This part spreads air from one inlet to twelve soft tentacles and carries them. We need ten a year.

Datum: centre of the flat port face, z up.

- Twelve brass sockets screw in from below. Each has a 1/4-28 UNF stud 13 mm long and a 9.5 mm shoulder that seats on the face. Eight sit on a 50 mm circle at 22.5 + 45n degrees from +x, four on a 25 mm circle at 45 + 90n degrees.
- An R1/8 push-in fitting enters along x from the left, at z = 31. Its stud is 9.5 mm long. Its hexagon, 13 mm across flats, begins at x = -28 and must turn freely.
- A fork holds the part from above. Its slot is 14.3 mm wide in y and 51 mm long in x, and runs from z = 31 to 67. Two M5 screws cross it along y at x = ±15, z = 41.

The air is at 1.72 bar. The tentacles may be pulled down with 27.6 N in all. Expect damp soil and splashes.

Twelve ports on one inlet need branching passages, which drilling could make only with plugged cross-holes. At ten a year I print the part in resin and then drill and tap the threads.

A 5 mm duct runs in from the inlet and down to the middle. Four 3 mm channels lead to the inner ports, and each forks there to two outer ones. All of them open into ports, so resin washes out.

The ports are 17 mm deep: 13 mm for the stud, then the channel. A 20 mm disc leaves a 3 mm roof and passes 3.5 mm under the fitting's hexagon. At 65 mm across with a 2.5 mm chamfer, its face is flat to a radius of 30 mm; the outer shoulders reach 29.75.

The tang is 14 mm thick, for 0.15 mm of play a side. Only 2.1 mm of resin remains beside the inlet thread, so the fitting must be sealed with adhesive and never driven tight.

The model, in CadQuery:

```python
"""Manifold."""

import math
import cadquery as cq

DISC_D, DISC_H = 65, 20
FACE_CHAMFER, TOP_CHAMFER, RIM_BLEND_R = 2.5, 3, 2
TANG_W, TANG_T, TANG_H = 51, 14, 29  # upright block that the bracket's fork takes
DUCT_D, DUCT_BEND_R = 5, 6  # from the inlet down to the middle of the disc
CHANNEL_D, CHANNEL_Z = 3, 15  # one to each inner port, where it forks to two outer ones; each flushes out through its port
LEAD_IN = 0.5
OUTER_CIRCLE, OUTER_PORTS = 50, 8
INNER_CIRCLE, INNER_PORTS = 25, 4
RINGS = [(OUTER_CIRCLE, OUTER_PORTS), (INNER_CIRCLE, INNER_PORTS)]
PORTS = [(circle / 2, (k + 0.5) * 360 / count) for circle, count in RINGS for k in range(count)]  # radius, angle
PORT_D = 6.35
PORT_CORE = 5.5
PORT_DEPTH = 17
PILOT_UNDER = 0.2
INLET_Z = 31
INLET_D = 9.73
INLET_CORE = 8.6
INLET_DEPTH = 13
SCREW_Z, SCREW_SPAN = 41, 30
SCREW_X = (-SCREW_SPAN / 2, SCREW_SPAN / 2)
SCREW_HOLE = 5.5


def polar(radius, angle, z=0):
    return cq.Vector(radius * math.cos(math.radians(angle)), radius * math.sin(math.radians(angle)), z)


def port_bore(mouth_d, core_d, depth):
    """Pilot bore with a 45 degree mouth, from the origin up."""
    mouth_r, pilot_r = mouth_d / 2, (core_d - PILOT_UNDER) / 2
    return (
        cq.Workplane("XZ")
        .polyline([(0, 0), (mouth_r, 0), (pilot_r, mouth_r - pilot_r), (pilot_r, depth), (0, depth)])
        .close()
        .revolve(360, (0, 0), (0, 1))
    )


inlet_face = cq.Plane((-TANG_W / 2, 0, INLET_Z), normal=(1, 0, 0))

manifold = (
    cq.Workplane("XY")
    .circle(DISC_D / 2)
    .extrude(DISC_H)
    .faces("<Z")
    .edges()
    .chamfer(FACE_CHAMFER)
    .faces(">Z")
    .edges()
    .chamfer(TOP_CHAMFER)
    .edges("%CIRCLE")
    .edges(cq.selectors.RadiusNthSelector(-1))
    .fillet(RIM_BLEND_R)
)
tang = (
    cq.Workplane("XY", origin=(0, 0, DISC_H))
    .box(TANG_W, TANG_T, TANG_H, centered=(True, True, False))
    .edges("|Z")
    .fillet(LEAD_IN)
    .faces(">Z")
    .edges()
    .chamfer(LEAD_IN * 0.8)
)
manifold = manifold.union(tang)

# channels
for inner in PORTS[OUTER_PORTS:]:
    fork = polar(*inner, CHANNEL_Z)
    outer = [polar(OUTER_CIRCLE / 2, inner[1] + side * 180 / OUTER_PORTS, CHANNEL_Z) for side in (-1, 1)]
    for end in (cq.Vector(0, 0, CHANNEL_Z), *outer):
        channel = (
            cq.Workplane(cq.Plane(fork, normal=end - fork))
            .circle(CHANNEL_D / 2)
            .extrude((end - fork).Length)
        )
        manifold = manifold.cut(channel)

# duct and inlet port
duct = (
    cq.Workplane("XZ")
    .moveTo(-TANG_W / 2, INLET_Z)
    .lineTo(-DUCT_BEND_R, INLET_Z)
    .tangentArcPoint((DUCT_BEND_R, -DUCT_BEND_R))
    .lineTo(0, CHANNEL_Z)
)
manifold = manifold.cut(cq.Workplane(inlet_face).circle(DUCT_D / 2).sweep(duct))
inlet = port_bore(INLET_D, INLET_CORE, INLET_DEPTH)
manifold = manifold.cut(cq.Workplane(obj=inlet.val().moved(cq.Location(inlet_face))))

# twelve outlet ports
outlet = port_bore(PORT_D, PORT_CORE, PORT_DEPTH)
for port in PORTS:
    manifold = manifold.cut(outlet.translate(polar(*port)))

screw_holes = (
    cq.Workplane("XZ")
    .pushPoints([(x, SCREW_Z) for x in SCREW_X])
    .circle(SCREW_HOLE / 2)
    .extrude(TANG_T, both=True)
)
manifold = manifold.cut(screw_holes)

result = manifold
```
